We need the side plate of a small crane's hook block. Two identical ones face each other, 17 mm apart, with a pulley at the top and a hook at the bottom.

From the plate's centre:
- Pulley pin: 2 mm steel, 13 mm above. The pulley is 13.5 mm across.
- Hook pin: 2 mm steel, 13 mm below.
- Two spacers between the plates: 2.5 mm thick, upright, centred 5.5 mm either side of the middle. Their tenons are 8 mm high, with a 2.2 mm slot in the end.

Both pins must stay put without clips. At full hoist a fixed bar crosses the crane 22 mm above the centre, and the block must stay below it.

A caught hook pulls 33 N, shared by the two plates. Pupils handle the block, so it should have no sharp corners. Yearly need: 6,000.

Each plate carries half of 33 N from the hook pin up to the pulley pin. In 2.5 mm MDF that is 16.7 / (2 x 2.5) = 3.3 MPa on the wood round a pin, so the same thin sheet is enough. I laser-cut the outline and drill the pin holes to 1.9 mm, so that the 2 mm pins are held by their press fit.

The plate is 32 mm high, which leaves 2 mm of wood beyond each pin hole and keeps its top 6 mm below the bar. It is 19 mm wide in the middle, where the spacers' mortises need wood outside them. The ends taper to 10 mm, because only a pin sits there. All outer corners have a 1 mm radius.

The mortises are 2.7 x 8.2 mm and open to a 3.1 mm round in the middle. A 2.9 mm tapping screw passes through into the spacer's slot, and its head bridges the mortise.

The model, in CadQuery:

```python
"""Block cheek."""

import cadquery as cq

T = 2.5
MORTISE_PLAY = 0.2
MORTISE_W = T + MORTISE_PLAY
CORNER_R = 1
TENON_W = 8
SCREW_HOLE_D = 3.1  # widens the mortise under the screw's head
PRESS_D = 1.9
CHEEK_W, CHEEK_H, CHEEK_TOP_W, CHEEK_SIDE_H = 19, 32, 10, 14.5
BLOCK_PIN_AT = 13
SPACER_AT = 5.5


def mortise(width, screwed=False):
    """For a tenon of that width along y."""
    cutter = cq.Workplane("XY").rect(MORTISE_W, width + MORTISE_PLAY).extrude(T)
    if screwed:
        cutter = cutter.union(cq.Workplane("XY").circle(SCREW_HOLE_D / 2).extrude(T))
    return cutter


part = (
    cq.Workplane("XY")
    .polyline([
        (CHEEK_W / 2, -CHEEK_SIDE_H / 2),
        (CHEEK_W / 2, CHEEK_SIDE_H / 2),
        (CHEEK_TOP_W / 2, CHEEK_H / 2),
        (-CHEEK_TOP_W / 2, CHEEK_H / 2),
        (-CHEEK_W / 2, CHEEK_SIDE_H / 2),
        (-CHEEK_W / 2, -CHEEK_SIDE_H / 2),
        (-CHEEK_TOP_W / 2, -CHEEK_H / 2),
        (CHEEK_TOP_W / 2, -CHEEK_H / 2),
    ])
    .close()
    .extrude(T)
    .edges("|Z")
    .fillet(CORNER_R)
)
for x in (-SPACER_AT, SPACER_AT):
    part = part.cut(mortise(TENON_W, screwed=True).translate((x, 0, 0)))
part = (
    part.faces(">Z")
    .workplane(origin=(0, 0, T))
    .pushPoints([(0, -BLOCK_PIN_AT), (0, BLOCK_PIN_AT)])
    .hole(PRESS_D)
)

result = part
```
